Behind the steel box that carries a robot's tilting target, a cover must shed rain from the cables and plug inside. Heights are above the deck, and distances rearward from the middle of the robot's hull. The box is open to the rear at 103; its walls are 306 mm apart inside, and its roof's underside is at 233. The cover stands on a 4 mm base plate whose opening ends at 322. When the target is lowered, the edge of its steel plate comes down at 122 rearward, 217 high, on a 14 mm rubber ledge that this cover carries, with up to 1.8 kN. A 290 x 28 x 10 mm steel bar is welded in under the ledge. Stray splinters may strike it. Forty a year.

A single slope does two jobs: it sheds rain, and it stays below the lowered target. It falls at 44 degrees from just under the roof to 333 rearward, beyond the base's opening. Its upper edge lies 5 mm in under the roof and almost up to it. If the slope were 8 mm shorter there, it would end 6 mm under the roof and 1 mm behind the roof's end, and water off the roof would drip in through the slot. Its foot comes down to the base; 3 mm less would leave it 2 mm above. The bent corners reach deeper than the slope and would hold the cover up by 2 mm, so they are trimmed level with the base. At the landing point it lies 7 mm below the target's plate, so the plate meets the 14 mm ledge first. Both sides are bent down to the base, which makes the cover three-sided from one sheet, with no seams along the slope. Its sides go between the box's walls and overlap them by 8 mm for welding. It is 305 mm wide over them, as 306 mm would leave no play, and bent sheet can come out half a millimetre too wide. As the bar takes the landing load, 2.5 mm S235 is enough for the skin. Steel also welds directly to box, base and bar, and it dents under a splinter where thin plastic would crack.

CAD program (CadQuery, mm):

```python
"""Rear cowl. z counts from the ground, with the deck's top at 585; y runs rearward from the hull's middle."""

import math
import cadquery as cq

DECK_TOP = 585
BASE_T = 4
BASE_TOP = DECK_TOP + BASE_T
TURRET_X = 157
TURRET_REAR = 103
TURRET_T = 4
COWL_T = 2.5
COWL_BEND = 3
COWL_LAP = 8
COWL_X = TURRET_X - TURRET_T
REAR_COWL_X = COWL_X - 0.5  # it slips in between the walls, even if it is bent a little too wide
REAR_SLOPE = ((333.2, 590.9), (98.2, 817.6))  # from the base to under the roof's end


def cowl(low, high, half, edge):
    """A sloping plate from low to high, 2 x half wide, with both sides bent down; edge is the rest of a side's outline."""
    (y0, z0), (y1, z1) = low, high
    length, corner = math.dist(low, high), COWL_T + COWL_BEND
    across = cq.Plane(origin=(0, y1, z1), xDir=(-1, 0, 0), normal=(0, y0 - y1, z0 - z1))
    flat = half - corner
    s = math.sqrt(0.5)
    outer = (flat + corner * s, corner * s - corner)
    inner = (flat + COWL_BEND * s, COWL_BEND * s - corner)

    # the plate with its two bends
    body = (
        cq.Workplane(across)
        .moveTo(half, -corner)
        .threePointArc(outer, (flat, 0))
        .lineTo(-flat, 0)
        .threePointArc((-outer[0], outer[1]), (-half, -corner))
        .lineTo(-half + COWL_T, -corner)
        .threePointArc((-inner[0], inner[1]), (-flat, -COWL_T))
        .lineTo(flat, -COWL_T)
        .threePointArc(inner, (half - COWL_T, -corner))
        .close()
        .extrude(length)
    )

    # the sides, from the bends down
    ends = [across.toWorldCoords((0, -corner, d)) for d in (length, 0)]
    side = [(p.y, p.z) for p in ends] + edge
    for x in (-half, half - COWL_T):
        body = body.union(cq.Workplane("YZ", origin=(x, 0, 0)).polyline(side).close().extrude(COWL_T))

    # trims the sides and the bent corners level with the base
    below = cq.Workplane("XY", origin=(0, (y0 + y1) / 2, BASE_TOP)).rect(3 * half, 2 * length).extrude(-20)
    return body.cut(below)


lap = TURRET_REAR - COWL_LAP

result = cowl(*REAR_SLOPE, REAR_COWL_X, [(lap, DECK_TOP)])
```
